- A drone's autopilot measures motion with gyroscopes and accelerometers. This piece goes between it and the tray, and keeps rotor vibration out of the readings.
- Autopilot: flat base 37 mm fore and aft by 84 across, 60 g. Leads plug into its sides.
- Tray: flat 3 mm plywood. Three screw heads stand up under the autopilot, 5.7 mm across and 1.65 high. One is on the centreline, 9.5 mm ahead of the autopilot's middle; the others are 10.5 mm ahead and 40 mm to each side.
- Vibration: rotors turn at up to 160 turns a second, with two blades each.
- The autopilot must stay square to the aircraft, and must come off for replacement.
- -20 to 45 °C, inside the fuselage.
- 60 a year.

Sixty grams weigh only 0.6 N, so the support can be soft. A sheet of foam with double-sided tape on both faces holds the autopilot, damps it, and lets it be peeled off. It is cut by laser, as it has only an outline.

The pad has four feet of 5 × 5 mm at the corners of a rectangle of 33 × 72 mm. That is far enough apart to keep the case parallel to the tray. Strips 2 mm wide join the feet into one piece, and keep them in their places as it is stuck down. The pad lies wholly under the 37 × 84 mm base, and the plugs at the sides stay free.

A screw head would be a hard bridge for vibration if it touched. The middle one stands over 5 mm clear of the nearest strip, and the feet stop 1.15 mm short of the outer two. The 3 mm of foam leaves 1.35 mm between the heads and the case, of which the autopilot's weight takes less than 0.1 mm. 
One broad pad of 33 × 72 mm, with a hole for the middle head, would be too stiff to keep rotor vibration out. Even soft foam, with a dynamic modulus of 0.1 MPa, would give 0.1 × 2320 / 3 = 77 N/mm. Under 60 g that is a natural frequency of about 180 Hz, so the pad would amplify the rotors' 160 Hz. The feet and strips bear on only 322 mm². In the same foam they give 0.1 × 322 / 3 = 10.7 N/mm and 67 Hz, which lets about a fifth through at 160 Hz. Foams stiffen in the cold, so the foam is chosen for no more than 0.1 MPa at −20 °C too. How much vibration gets through at rotor speed is to be measured in hover.

The part in build123d (millimetres):

```python
"""Damping pad."""

from build123d import *

AUTOPILOT, FOAM = (37, 84, 18), 3
FOOT, STRIP = 5, 2  # square feet and the width of the strips between them, in foam of no more than 0.1 MPa

with BuildPart() as pad:
    with BuildSketch():
        with GridLocations(AUTOPILOT[0] - 4 - FOOT, AUTOPILOT[1] - 12 - FOOT, 2, 2):  # four feet, clear of the screw heads
            Rectangle(FOOT, FOOT)
        with GridLocations(0, AUTOPILOT[1] - 12 - FOOT, 1, 2):  # strips join the feet into one piece
            Rectangle(AUTOPILOT[0] - 4 - FOOT, STRIP)
        Rectangle(STRIP, AUTOPILOT[1] - 12 - FOOT)
    extrude(amount=FOAM)

result = pad.part
```
